Two gas springs hold the mower's hood open, and each needs an anchorage inside the hood.

Datum is the spring's upper pivot, on the spring's centre plane. The spring turns on a shoulder screw, whose 10 mm shoulder is centred on that plane. Its M6 thread, 11 mm long, points outward and takes a nut. So the face that the shoulder meets is 5 mm outboard of the datum.

The hood's shoulder is 1.5 mm steel and slopes down outward at 45°. Its underside is 68 mm above the pivot at 8 mm outboard. It runs straight along the machine for 790 mm.

With the hood shut, the spring pushes with up to 330 N, at 35° above the horizontal, lengthwise. The thin sheet must not buckle or crack. 400 a year.

The spring pushes in one vertical plane, so a flat plate standing close beside that plane, and parallel to it, takes the load nearly edgewise and needs no bend. It is laser cut from 3 mm S235.

What governs its shape is the thin hood. The plate widens from a 14 mm radius round the pivot to a 260 mm welded edge. The spring's lengthwise push, 330 × cos 35° = 270 N at 68 mm, makes 18 N m, and the long edge spreads that over the sheet.

The spring's centre lies 6.5 mm from the plate's middle, which bends the plate sideways by 330 × 6.5 = 2.1 N m. Across the hole 21.8 mm of width remain, so the stress is about 66 MPa.

The hole is 6.2 mm, close on the M6 thread, so that the shoulder seats squarely and the nut clamps 3 mm of plate. The flat shape serves left and right.

The part in FreeCAD (millimetres):

```python
"""Strut bracket. Hangs from the hood's shoulder, just outboard of the plane of the gas spring's push and parallel to it.
The origin is the middle of the welded edge, halfway through the plate; y points down, to the pivot's hole at y = 67.9."""

import FreeCAD as App
import Part
from FreeCAD import Vector
from math import acos, atan2, cos, hypot, pi, sin, sqrt

SKIN = 1.5
GAUGE = 3
HOOD = 910
HOOD_CHAMFER = 60
HOOD_TOP = 560
HOOD_FACE = HOOD / 2
HOOD_FLAT = HOOD_FACE - HOOD_CHAMFER
STRUT_X = 407
STRUT_HIGH = (-30, 470)
STRUT_SHOULDER = 10
EYE_R = 14


def wrap(wheels, grow=0):
    """Arcs (centre, radius, start, sweep) of a belt that runs anticlockwise round wheels (x, y, radius); a negative radius bears on its back."""
    normals = []
    for (x0, y0, r0), (x1, y1, r1) in zip(wheels, wheels[1:] + wheels[:1]):
        normals.append(atan2(y1 - y0, x1 - x0) - acos((r0 - r1) / hypot(x1 - x0, y1 - y0)))
    return [((x, y), r + grow, normals[k - 1], (normals[k] - normals[k - 1]) % (2 * pi) - 2 * pi * (r < 0)) for k, (x, y, r) in enumerate(wheels)]


def on_arc(arc, part):
    (x, y), r, start, sweep = arc
    return (x + r * cos(start + part * sweep), y + r * sin(start + part * sweep))


STRUT_FACE = STRUT_X + STRUT_SHOULDER / 2
STRUT_HOLE = 6.2
STRUT_ROOT = HOOD_FLAT + HOOD_TOP - SKIN * sqrt(2) - STRUT_FACE - GAUGE
foot = [(-130, 0), (130, 0)]
eye = (0, STRUT_ROOT - STRUT_HIGH[1])
r = EYE_R
hole = STRUT_HOLE
t = GAUGE

arc = wrap([(*foot[-1], 0), (*eye, r), (*foot[0], 0)])[1]
start, middle, end = [Vector(*on_arc(arc, part), -t / 2) for part in (0, 0.5, 1)]
sides = Part.makePolygon([end, *[Vector(x, y, -t / 2) for x, y in foot], start])
profile = Part.Wire(sides.Edges + [Part.Arc(start, middle, end).toShape()])
lug = Part.Face(profile).extrude(Vector(0, 0, t))
lug = lug.cut(Part.makeCylinder(hole / 2, t, Vector(*eye, -t / 2)))

result = lug
Part.show(result)
```
